Design the piece that backs a miniature rail and carries a pivot post, in a stage that shifts and turns a small table.
- Datum: the rail's mounting face, at its middle, Z up. The rail hangs below: 7 wide, 50 long, with M2 screws at 0 and ±15 that reach 2.5 mm past the face.
- The post stands at the middle. It has a 6.02 mm spigot, 3.5 long, under a 12.5 mm shoulder. The rail's middle screw goes into the spigot and must be able to draw it down.
- The post is round, so the rail's exact angle to this piece doesn't matter.
- A part that turns with the table sweeps past at Z 5.1.
- The rail's carriage, 17 wide, runs below, with its top at Z −1.5.
- In a jam, 170 N acts across the rail at the post.
- 800 a year, for clean, dry machines.

Height is the tight dimension here. A steel bar 4.5 mm thick, with the rail let 0.5 into it, puts its top at Z 4.0. That clears the turning part by 1.1 mm, and its underside stays 1 mm above the carriage.

The bar is C45, milled: outline and holes from the top, then the slot from below. It is as long as the rail and 11 wide, so it backs the rail over its full length. The slot is 7.2 wide. Neither flank has to be a datum, since the round post lets the whole bar be turned square.

The post's hole is 6.00 and goes right through, for a press fit. The spigot ends 0.5 short of the rail, so the middle screw can pull the shoulder home. The two outer screws have M2 threads at ±15, of which they use 2.5 mm. The corners are cut off by 2 mm.

CAD program (build123d, mm):

```python
"""Pivot bar. Its underside lies on z = 0, so the rail's mounting face, the brief's datum, is at z = 0.5 here."""

from types import SimpleNamespace
from build123d import *

LEAD_IN = 0.3  # chamfer of bores and spigots
GUIDE_ROOM = 0.2  # the slot is this much wider than the rail
SLOT_DEPTH = 0.5  # the rail is let in this far
LIGHT = SimpleNamespace(rail_w=7, rail_h=4.8, waist=5.8, pitch=15, screw=2, sink=2.3, height=8, gap=1.5, width=17, length=22.5, block=13.5, along=8, across=12, thread=2.5)
UPPER_RAIL_L = 50
BAR_W, BAR_T, BAR_CORNER = 11, 4.5, 2
POST_SPIGOT_D = 6
LOW = (Align.CENTER, Align.CENTER, Align.MIN)
HIGH = (Align.CENTER, Align.CENTER, Align.MAX)


def seat(d, depth=None):
    """A bore with its lead-in."""
    Hole(d / 2, depth)
    Cone(d / 2, d / 2 + LEAD_IN, LEAD_IN, align=HIGH, mode=Mode.SUBTRACT)


with BuildPart() as bar:
    Box(UPPER_RAIL_L, BAR_W, BAR_T, align=LOW)
    chamfer(bar.edges().filter_by(Axis.Z), BAR_CORNER)
    Box(UPPER_RAIL_L, LIGHT.rail_w + GUIDE_ROOM, SLOT_DEPTH, align=LOW, mode=Mode.SUBTRACT)
    with Locations((0, 0, BAR_T)):
        seat(POST_SPIGOT_D)
        with GridLocations(2 * LIGHT.pitch, 0, 2, 1):
            Hole(2 / 2)

result = bar.part
```
